Wanted: the rear lid of an oil-filled gear case on a robot's elbow.

The case's rim is flat and 18 mm wide. Seen along the main shaft (y, z = 0), its edge lies 1.4 mm inside an outline of four arcs joined by tangents, with centres and radii (0, 0) R158, (195, −130) R85, (280, −42) R102 and (147, 67) R101. Twelve M6 threads lie 9 mm inside these arcs: at 90, 135, 180, 225 and 262° about the first centre, 262 and 315° about the second, 315, 10 and 52° about the third, and 52 and 90° about the fourth, counted from y toward z. A gasket 0.8 mm thick when squeezed goes between.

Behind the rim, a 222 mm wheel on the main shaft reaches 37 mm back. So does a 114 mm pinion on the motor shaft at (147, 67); the other two motor shafts stand at (279, −42) and (147, −67). Shaft ends and screw heads at the shaft and the motors reach 49 mm. The gears throw oil, which must be filled and drained without taking the lid off. It carries no other load. Spray reaches it from outside, and it rides on a moving arm, so keep it light. 80 a year.

The lid has to hold oil over deep gears and weigh little. A sand casting in A356 gives the odd outline and the hollow in one piece, and only the joint and the screw seats are milled.

The outside ends 57 mm behind the rim and the hollow's floor lies at 51 mm, so shaft ends and screw heads have 2 mm of room. Side walls are about 7 mm and the floor is 6 mm.

The flange is thicker, so that it presses the gasket evenly between screws. Each of the twelve M6 heads has a 12 mm milled seat, with 9.2 mm of metal under it.

Two M10 × 1 ports go through the floor, the drain low at (195, −130) and the filler high at (−70, 85). Their surroundings stay as cast, so they take taper plugs that seal in the thread.

With the main shaft level, the drain would leave a pool about 60 mm deep below it. So the elbow is first turned until the shaft stands upright with the lid underneath. Both ports then open flush with the hollow's floor, and the oil runs out by them.

CAD program (CadQuery, mm):

```python
"""Gear cover. x runs along the main shaft, z up. The case's rim lies at x = -226, and the lid behind it, toward -x."""

import math
import cadquery as cq


def on_x(x):
    return cq.Workplane("YZ", origin=(x, 0, 0))


def polar(r, angle, x=0, y=0):
    return x + r * math.cos(math.radians(angle)), y + r * math.sin(math.radians(angle))


CLEAR = {6: 6.6}  # ISO 273, medium

STOCK = 4
PORT_THREAD = (10, 1)
CASE_RIM_X = -226
CASE_END = -283
GASKET = 0.8
CASE_LOBES = [(0, 0, 158), (195, -130, 85), (280, -42, 102), (147, 67, 101)]  # y, z, radius
CASE_PORTS = [CASE_LOBES[1][:2], (-70, 85)]  # drain and filler
CASE_COVER_SPOTS = [(0, 90), (0, 135), (0, 180), (0, 225), (0, 262), (1, 262), (1, 315), (2, 315), (2, 10), (2, 52), (3, 52), (3, 90)]  # lobe, angle
CASE_COVER_BOLTS = [polar(CASE_LOBES[k][2] - 9, a, *CASE_LOBES[k][:2]) for k, a in CASE_COVER_SPOTS]
CASE_COVER_GRIP = 10


def case_outline(x, less=0):
    """Arcs round the gears, joined by tangents."""
    lobes = [(y, z, r - less) for y, z, r in CASE_LOBES]
    normals = []
    for (ya, za, ra), (yb, zb, rb) in zip(lobes, lobes[1:] + lobes[:1]):
        dy, dz = yb - ya, zb - za
        normals.append(math.degrees(math.atan2(dz, dy) - math.acos((ra - rb) / math.hypot(dy, dz))))

    y, z, r = lobes[0]
    outline = on_x(x).moveTo(*polar(r, normals[-1], y, z))
    for k, (y, z, r) in enumerate(lobes):
        start = normals[k - 1]
        sweep = (normals[k] - start) % 360
        if k:
            outline = outline.lineTo(*polar(r, start, y, z))
        outline = outline.threePointArc(polar(r, start + sweep / 2, y, z), polar(r, start + sweep, y, z))
    return outline.close().val()


def case_loft(*sections):
    """A ruled loft through outlines, each given by its x and its inset."""
    return cq.Workplane(obj=cq.Solid.makeLoft([case_outline(x, less) for x, less in sections], True))


CASE_COVER_X = CASE_RIM_X - GASKET


def gear_cover_casting():
    joint, flange = CASE_COVER_X + STOCK, CASE_COVER_X - 11
    outside = case_loft((joint, 1), (flange, 1.5), (flange - 3, 16), (CASE_END + 9, 19), (CASE_END + 2, 23), (CASE_END, 30))
    inside = case_loft((joint, 22), (CASE_END + 12, 26), (CASE_END + 6, 32))
    return outside.cut(inside)


joint_stock = on_x(CASE_COVER_X).rect(800, 800).extrude(-CASE_COVER_X)
bolt_seats = on_x(CASE_RIM_X - CASE_COVER_GRIP).pushPoints(CASE_COVER_BOLTS).circle(12 / 2).extrude(-10)
bolt_holes = on_x(CASE_RIM_X - CASE_COVER_GRIP).pushPoints(CASE_COVER_BOLTS).circle(CLEAR[6] / 2).extrude(CASE_COVER_GRIP - GASKET)
oil_ports = on_x(CASE_END).pushPoints(CASE_PORTS).circle(PORT_THREAD[0] / 2).extrude(6)

cover = (
    gear_cover_casting()
    .cut(joint_stock)
    .cut(bolt_seats)
    .cut(bolt_holes)
    .cut(oil_ports)
)

result = cover
```
